We need the side rail that keeps the cow off the cabinet in the front half of the milking stall. It's welded between two 80 x 80 posts whose facing sides are 1,070 apart, and it should guard her flank somewhere between 800 and 1,200 above the floor. She can lean on it with 1 kN.

The cabinet's wall stands 5 mm outside the posts' outer faces. Twelve M6 button screws in that wall, heads 10.5 across and 3.3 high, must still come out with the rail in place. Measured from the front post's rear face they sit at 250 and 290 (920 above the floor), at 420 and 460 (1,010 above the floor), and at 590, 630, 700, 740, 810, 850, 920 and 960 (930 above the floor).

Dung, hosing and acid reach it, and no cut edge may face the cow. 1,000 a year.

The rail has to be stiff sideways, smooth toward the cow, and open to a hex key. I fold it from 2 mm 304 sheet, laser cut: a channel 290 high and 60 deep, with its web on the cabinet's side. Both flanges point at the cow and end in 14 mm lips turned toward each other, so she meets bends and not edges. At 60 deep it stays within the 80 mm posts.

A 1 kN push at mid-span gives 1,000 x 1,070 / 4 = 268 N m. Over about 6.8 cm³ that is some 40 MPa, and the rail moves about 0.4 mm, so the 5 mm gap to the cabinet stays open.

That gap is too narrow to draw a screw out sideways. Twelve 14 mm holes in the web line up with the twelve screws, and let both the key and the 10.5 heads through. The two screws at 420 and 460, which hold the vacuum valve, sit higher than the other ten, 165 above the rail's lower edge. Without holes of their own they'd be shut in behind the web.

The web and flanges are welded to the posts. The lips stop 8 mm short of them, and the flanges' corners are cut at 45 degrees. That drains the lower flange, but leaves four short cut edges slanting toward the cow, 20 mm or more behind the posts' inner faces. Grind them round before welding; the model still has them sharp.

CAD program (build123d, mm):

```python
"""Front rail.

The rail is drawn with x from the posts' outer faces toward the cow, y from the front post's rear face, z up from its lower edge, which is 845 above the floor.
The posts' and the cabinet's places are in the stall's frame, with z up from the floor; FRONT_RAIL is where the rail stands in it.
"""

import math
from collections import namedtuple
from build123d import *

BOX = 80
NEAR_X = 585
STALL_FACE = NEAR_X - BOX / 2
FRONT_POST_Y = 720
MAST_Y = 1870
FRONT_BAY = MAST_Y - FRONT_POST_Y - BOX
RAIL_Z, RAIL_H, RAIL_T, RAIL_W, RAIL_LIP = 845, 290, 2, 60, 14
WALL = 1.5
WALL_X = 540
METER_YS, METER_Z, SHUT_OFF_Z = (1370, 1480, 1590, 1700), 930, 790  # milk meters and shut-off valves on the cabinet's wall
UP = (0, 0, 1)
DOWN = (0, 0, -1)
EAST = (1, 0, 0)
WEST = (-1, 0, 0)
HOME = Location()
FLIP = Rot(180, 0, 0)
HANG = (Align.CENTER, Align.CENTER, Align.MAX)
Fold = namedtuple("Fold", "height angle mitres lip", defaults=(90, (0, 0), 0))


def tan(a):
    return math.tan(math.radians(a))


def side(x):
    """A sketch plane along the stall: y, z. Its normal is +x."""
    return Plane.YZ.offset(x)


def rect(u0, v0, u1, v1):
    return [(u0, v0), (u1, v0), (u1, v1), (u0, v1)]


def spots(normal, points, frame=HOME):
    """Places whose z looks along normal: a screw's head stands on that side."""
    return [frame * Plane(p, x_dir=EAST if normal in (UP, DOWN) else Vector(UP).cross(Vector(normal)), z_dir=normal).location for p in points]


def under(screws, depth):
    """Places so far down the screws' shanks."""
    return [at * Pos(0, 0, -depth) for at in screws]


def behind(units, pitch, wall):
    """The two screws that hold each unit from behind its wall."""
    return [at * Pos(u, 0, -wall) * FLIP for at in units for u in (-pitch / 2, pitch / 2)]


def outline(plane, corners):
    """A sketch through corners (u, v) or (u, v, radius)."""
    with BuildSketch(plane) as sketch:
        flat = [c[:2] for c in corners]
        clockwise = sum(a[0] * b[1] - b[0] * a[1] for a, b in zip(flat, flat[1:] + flat[:1])) < 0
        Polygon(*(flat[::-1] if clockwise else flat), align=None)
        for c in corners:
            if len(c) > 2 and c[2]:
                fillet(sketch.vertices().sort_by_distance((c[0], c[1], 0))[0], c[2])
    return sketch.sketch


def plate(plane, corners, thickness, mode=Mode.ADD):
    extrude(outline(plane, corners), thickness, dir=plane.z_dir, mode=mode)


def holes(places, d, depth=14, frame=HOME):
    """Holes that go down from places; frame is where the piece stands among them."""
    with Locations(*[frame.inverse() * at * Pos(0, 0, 0.01) for at in places]):
        Cylinder(d / 2, depth + 0.01, align=HANG, mode=Mode.SUBTRACT)


def setback(t, angle, radius=None):
    """From the sharp outer corner to the start of a bend."""
    return ((radius or t) + t) * tan(angle / 2)


def bend(plane, a, b, t, angle, radius=None):
    """A bend on the edge a to b of a sheet that lies left of it, toward the plane's normal. Returns the plane of the leg: u from b to a, v outward."""
    start, end = plane.from_local_coords(a), plane.from_local_coords(b)
    along = (end - start).normalized()
    hinge = Axis(start + plane.z_dir * ((radius or t) + t), -along)
    revolve(Face(Wire.make_polygon([start, end, end + plane.z_dir * t, start + plane.z_dir * t])), hinge, angle)
    return Plane(hinge.position + (end - hinge.position).rotate(hinge, angle), x_dir=-along, z_dir=plane.z_dir.rotate(hinge, angle))


def flange(plane, a, b, t, fold):
    """A bend with its leg; mitres are the slopes of the leg's ends at a and at b, lip is a second fold on the leg."""
    leg, length, root = bend(plane, a, b, t, fold.angle), math.dist(a, b), setback(t, fold.angle)
    reach = fold.height - root - (2 * t if fold.lip else 0)
    at_a, at_b = fold.mitres
    tip = [(length - at_a * reach, reach), (at_b * reach, reach)]
    if fold.lip:
        knee = reach - 4 * t
        tip = [(length - at_a * knee, knee), (length - at_a * reach - 4 * t, reach), (at_b * reach + 4 * t, reach), (at_b * knee, knee)]
        flange(leg, tip[1], tip[2], t, Fold(fold.lip))
    plate(leg, [(0, 0), (length, 0), *tip], t)


def panel(plane, corners, t, folds):
    """Sheet with flanges. corners give its outer sizes, folds the edges that are bent; sheet and flanges lie toward the normal, or against it if t is negative."""
    count = len(corners)
    folds = {k: f if isinstance(f, Fold) else Fold(f) for k, f in folds.items()}
    if t < 0:
        plane, corners, t = Plane(plane.origin, plane.x_dir, -plane.z_dir), [(u, -v) for u, v in corners], -t
    corners = [Vector(c) for c in corners]
    left = math.copysign(1, sum(corners[k - 1].cross(corners[k]).Z for k in range(count)))
    edges = []
    for k in range(count):
        along = (corners[(k + 1) % count] - corners[k]).normalized()
        inset = setback(t, folds[k].angle) if k in folds else 0
        edges.append((corners[k] + Vector(-along.Y, along.X) * left * inset, along))
    flat = [tuple(p + u * ((q - p).cross(v).Z / u.cross(v).Z))[:2] for (p, u), (q, v) in zip(edges[-1:] + edges, edges)]
    plate(plane, flat, t)
    for k, fold in folds.items():
        along = edges[k][1]
        reliefs = [t * (n % count in folds and abs(along.dot(edges[n % count][1])) > 0.01) for n in (k - 1, k + 1)]
        a, b = (tuple(Vector(p) + along * s)[:2] for p, s in ((flat[k], reliefs[0]), (flat[(k + 1) % count], -reliefs[1])))
        flange(plane, *((a, b) if left > 0 else (b, a)), t, fold if left > 0 else fold._replace(mitres=fold.mitres[::-1]))


FRONT_RAIL, REAR_RAIL = (Pos(STALL_FACE, y + BOX / 2, RAIL_Z) for y in (FRONT_POST_Y, MAST_Y))
INSIDE_X = WALL_X - WALL


def on_wall(*places):
    return spots(WEST, [(INSIDE_X, y, z) for y, z in places])


METERS, SHUT_OFFS = (on_wall(*[(y, z) for y in METER_YS]) for z in (METER_Z, SHUT_OFF_Z))
PULSATOR, PREP_VALVE, VACUUM_VALVE, ANALYSER, VALVE_ISLAND, WATER_BLOCK = on_wall((1530, 600), (1030, 920), (1200, 1010), (430, 1600), (430, 1980), (130, 1700))
HIGH_WALL_SCREWS, VACUUM_VALVE_SCREWS = behind(METERS + [PREP_VALVE], 40, WALL), behind([VACUUM_VALVE], 40, WALL)


def stall_channel(length, height, width, t, lip):
    panel(side(0), rect(0, 0, length, height), t, {k: Fold(width, lip=lip) for k in (0, 2)})


with BuildPart() as p:
    stall_channel(FRONT_BAY, RAIL_H, RAIL_W, RAIL_T, RAIL_LIP)
    holes(under(HIGH_WALL_SCREWS + VACUUM_VALVE_SCREWS, WALL_X - STALL_FACE - RAIL_T), 14, frame=FRONT_RAIL)  # the key reaches all twelve of the cabinet's screws behind the rail

result = p.part
```
